A spraying drone stands on two runners. Design one; we need 800 a year.

From the runner's middle, along its length:

- Two legs meet it at ±70 mm, through tees with a 25.3 mm bore, 56 mm long. An M4 bolt crosses runner and tee there, square to the leg.
- Foam sleeves with a 25 mm bore and 50 mm outside are the only ground contact. They cover the runner from 98 to 266 mm at both ends.
- The worst landing puts 2.45 kN on one runner, in the direction of the legs, half through each end's foam. The foam may squeeze by 9 mm.
- The runner should bend rather than pass a shock to the legs, but mustn't stay bent.
- Wet grass, spray chemicals, stones. Keep it light, since it flies.

A straight tube does all of this, sawn to 532 mm so that it ends with the foam. The tees set 25 mm outside. In 6061-T6 with a 1 mm wall it weighs about 110 g.

Bending decides the wall. If the foam pressed evenly, each end would give 1.22 kN × 112 mm = 137 N m between the legs. Over a section modulus of 435 mm³ that is 315 MPa, above the yield of 276 MPa. But the tube's ends bow up by several millimetres while the foam squeezes by 9, so the load gathers near the legs. With its centre at about 95 mm from the leg, the stress is 266 MPa. That is little in hand, and a drop test must confirm it. A thicker wall is the remedy, at the price of mass.

Two 4.2 mm holes at ±70 mm take the M4 bolts. They lie near the tube's neutral axis, where bending hardly loads them. Paint keeps the chemicals off.

The part in CadQuery (millimetres):

```python
"""Skid."""

import cadquery as cq

TUBE_HOLE = 4.2
SKID_D = 25
SKID_L = 532
GEAR_WALL = 1.0
LEG_Y = 70

leg_holes = (
    cq.Workplane("YZ")
    .pushPoints([(0, -LEG_Y), (0, LEG_Y)])
    .circle(TUBE_HOLE / 2)
    .extrude(SKID_D, both=True)
)

result = (
    cq.Workplane("XY")
    .workplane(offset=-SKID_L / 2)
    .circle(SKID_D / 2)
    .circle(SKID_D / 2 - GEAR_WALL)
    .extrude(SKID_L)
    .cut(leg_holes)
)
```
